Please design the small knob on the middle deck of a flooded model submarine. It dresses the air hole at the deck's highest line and must let the air out as the boat fills.

Heights are from the hull's axis. The deck has a flat-bottomed recess, 13.4 mm across, with its floor at 49.5 mm. A 6 mm hole goes through that floor, and the deck's inside lies at 48.4 mm. No air may stay trapped round the part on the inside. Nothing limits its height above the deck. It sees fresh water, sun and fingers, and no other load. Two a year.

Air has to pass through the knob, and nothing may hang below the deck's inner face, where it would hold a ring of air. So the spigot is only 1.1 mm long, the thickness of the recess floor (49.5 − 48.4), and ends flush. At 5.8 mm it centres the cap in the 6 mm hole.

The head is 13 mm across, which leaves 0.2 mm all round in the recess, and 7 mm high, with a 1.5 mm chamfer on its crown. A 3 mm hole runs straight through head and spigot.

It is printed in ASA, which stands sun and water. It prints crown down: the chamfer then widens at 45 degrees and the spigot comes last, so nothing needs support. The flat underside of the head gives the area for bonding it into the recess.

The model, in build123d:

```python
"""Vent cap, crown up. z = 0 is the underside of its head, on the recess floor 49.5 mm above the hull's axis."""

from build123d import *

HULL_R = 50
SKIN = 1.6
SKIN_R = HULL_R - SKIN
VENT_Z = 49.5
VENT_D = 6
VENT_CAP = (13, 7)
UP, DOWN = (Align.CENTER, Align.CENTER, Align.MIN), (Align.CENTER, Align.CENTER, Align.MAX)


def bore(places, d, depth):
    """Flat-bottomed holes down from each place, in the part that is being built."""
    with Locations(*places):
        Cylinder(d / 2, depth, align=DOWN, mode=Mode.SUBTRACT)


d, high = VENT_CAP
spigot = VENT_Z - SKIN_R  # it ends flush with the deck's inside, so no air stays round it
with BuildPart() as cap:
    Cylinder(d / 2, high, align=UP)
    chamfer(cap.edges().sort_by(Axis.Z)[-1], 1.5)
    Cylinder(VENT_D / 2 - 0.1, spigot, align=DOWN)
    bore([Pos(0, 0, high)], 3, high + spigot)

result = cap.part
```
